This spur wheel takes the middle 3:1 reduction in the gearbox of a 12 V linear actuator, driven by a hardened pinion of module 1 with 13 teeth, 20° pressure angle and +0.25 profile shift, 26 mm away. It passes its torque to a solid steel shaft through a round seat of 14.05 mm, 6 mm long with a 0.4 mm chamfer at the front, which ends at the rear against the shaft's own larger teeth; counted forward from that end, the driving pinion's teeth reach from -0.5 to 6.9 mm, and another wheel turns across the front at 7.0 mm. Each of the 30,000 actuators a year has one, which runs in grease at about 370 rpm in both directions for 5.4 million turns, at -25 to 70 °C, and has to survive a motor stall of 1.6 x 40/11 x 3 = 17.5 N m.

A 3:1 ratio on 13 teeth gives 39. The pinion's +0.25 shift is answered by -0.25 here, which keeps the centres at 1 x (13 + 39) / 2 = 26 mm. Each tooth is 0.06 mm thinner at the pitch circle for backlash.

The 6 mm width covers the whole seat, stays within the pinion's teeth and leaves 1 mm to the wheel in front.

The bore is a plain 14 mm, pressed on with 0.05 mm of interference, so there is no keyway to cut. The pressure is about 210,000 x 0.05 / (2 x 14) x (1 - (14/36)²) = 318 MPa. At a friction of 0.1, 5.6 mm of seat holds 318 x π x 14² / 2 x 5.6 x 0.1 = 55 N m, three times the stall torque.

That fit also stretches the bore at about 430 MPa, and a stall puts 17.5 / 0.0195 = 900 N on the teeth. I therefore hob the wheel from 16MnCr5, case harden it and grind the bore, which sets the interference.

The part in CadQuery (millimetres):

```python
"""Second wheel."""

import math
import cadquery as cq

SECOND_WHEEL = (1, 39, -0.25)
BACKLASH = 0.06
SECOND_W = 6
SECOND_BORE = 14


def tan(degrees):
    return math.tan(math.radians(degrees))


def tip_d(gear):
    module, teeth, shift = gear
    return module * (teeth + 2 + 2 * shift)


def toothed(gear):
    """An involute outline of 20 degrees, with a tooth on +x."""
    module, teeth, shift = gear
    pitch, tip = module * teeth / 2, tip_d(gear) / 2
    base, root = pitch * math.cos(math.radians(20)), tip - 2.25 * module
    involute = lambda r: math.tan(math.acos(base / r)) - math.acos(base / r)
    half = (module * (math.pi / 2 + 2 * shift * tan(20)) - BACKLASH) / (2 * pitch) + involute(pitch)
    at = lambda r, angle: (r * math.cos(angle), r * math.sin(angle))
    start = max(root, base)
    radii = [start + (tip - start) * (k / 4) ** 1.5 for k in range(5)]
    foot = half - involute(start)
    outline = cq.Workplane("XY").moveTo(*at(root, -foot))
    for k in range(teeth):
        middle = 2 * math.pi * k / teeth
        rising, falling = [
            [at(r, middle + side * (half - involute(r))) for r in radii] for side in (-1, 1)
        ]
        if root < base:
            outline = outline.lineTo(*rising[0])
        outline = (
            outline.spline(rising[1:], includeCurrent=True)
            .threePointArc(at(tip, middle), falling[-1])
            .spline(falling[-2::-1], includeCurrent=True)
        )
        if root < base:
            outline = outline.lineTo(*at(root, middle + foot))
        outline = outline.threePointArc(
            at(root, middle + math.pi / teeth),
            at(root, middle + 2 * math.pi / teeth - foot),
        )
    return outline.close()


wheel = (
    toothed(SECOND_WHEEL)
    .extrude(SECOND_W)
    .faces(">Z")
    .workplane(origin=(0, 0, 0))
    .hole(SECOND_BORE)
)

result = wheel
```
